Where a robot arm's cable, up to 3 mm thick, crosses the wrist drum below the hand, it needs a smooth saddle to run over. The drum is 51 mm in diameter, with an M1.6 thread on top, 14.5 mm to one side of its middle; the yoke's arm stands 24 mm from the middle on that side, and its crossbar lies 33 mm above the drum's axis. The screw is an M1.6x5 with the small JCIS 10-70 No. 0 pan head, 2.4 mm wide and 0.5 mm high; common M1.6 heads are 3 mm wide or more. Dry indoor use; one per hand, 500 a year.

Between the drum's surface at 25.5 mm and the crossbar at 33 mm there are 7.5 mm for saddle and cable together. The saddle takes 4 mm, which leaves 3.5 mm over it for a 3 mm cable.

It is an arc, milled from 6061-T6, that lies on the drum from 46° before the top to 40° behind it, so the cable is led down on both sides. It is 9 mm wide, from 10 to 19 mm off the middle, and so stays 5 mm from the yoke's arm. The outer edges at both ends are rounded with 2 mm, to spare the cable's jacket. They are too tight to bend the cable over: at 3 mm thick it wants a radius of about 12 mm at least where it lies still, and about 30 mm where it flexes as the wrist pitches, so it must leave each end in line with the arc and turn further down only beyond it, in a free bend.

One M1.6 screw holds it; the curved seat keeps it from tipping. The head sits in a counterbore 2 mm deep, well below the cable, and 2 mm of metal remain under it. A 1.5 mm hole runs through each end, parallel to the drum.

The part in CadQuery (millimetres):

```python
"""Cable guide. A saddle on the drum; the arm's cable that runs over it is left out"""

import math
import cadquery as cq

M16_CLEAR = 1.8
HEAD_SEAT_D = 2.6
DRUM_D = 51
GUIDE_X, GUIDE_T, GUIDE_ANGLES, GUIDE_HOLE, GUIDE_SEAT, GUIDE_END_R = (-19, -10), 4, (-46, 40), 1.5, 27.5, 2


def polar(radius, degrees):
    return radius * math.cos(math.radians(degrees)), radius * math.sin(math.radians(degrees))


r = DRUM_D / 2
top = r + GUIDE_T
start, end = (90 - angle for angle in GUIDE_ANGLES)

result = (
    cq.Workplane("YZ", origin=(GUIDE_X[0], 0, 0))
    .moveTo(*polar(r, start))
    .threePointArc((0, r), polar(r, end))
    .lineTo(*polar(top, end))
    .threePointArc((0, top), polar(top, start))
    .close()
    .extrude(GUIDE_X[1] - GUIDE_X[0])
    .edges("|X")
    .filter(lambda edge: math.hypot(edge.Center().y, edge.Center().z) > r + GUIDE_T / 2)
    .fillet(GUIDE_END_R)
    .pushPoints([polar(r + GUIDE_T / 2, 90 - angle * 0.9) for angle in GUIDE_ANGLES])
    .circle(GUIDE_HOLE / 2)
    .cutThruAll()
    .copyWorkplane(cq.Workplane("XY", origin=(0, 0, top)))
    .pushPoints([(sum(GUIDE_X) / 2, 0)])
    .cboreHole(M16_CLEAR, HEAD_SEAT_D, top - GUIDE_SEAT, depth=top)
)
```
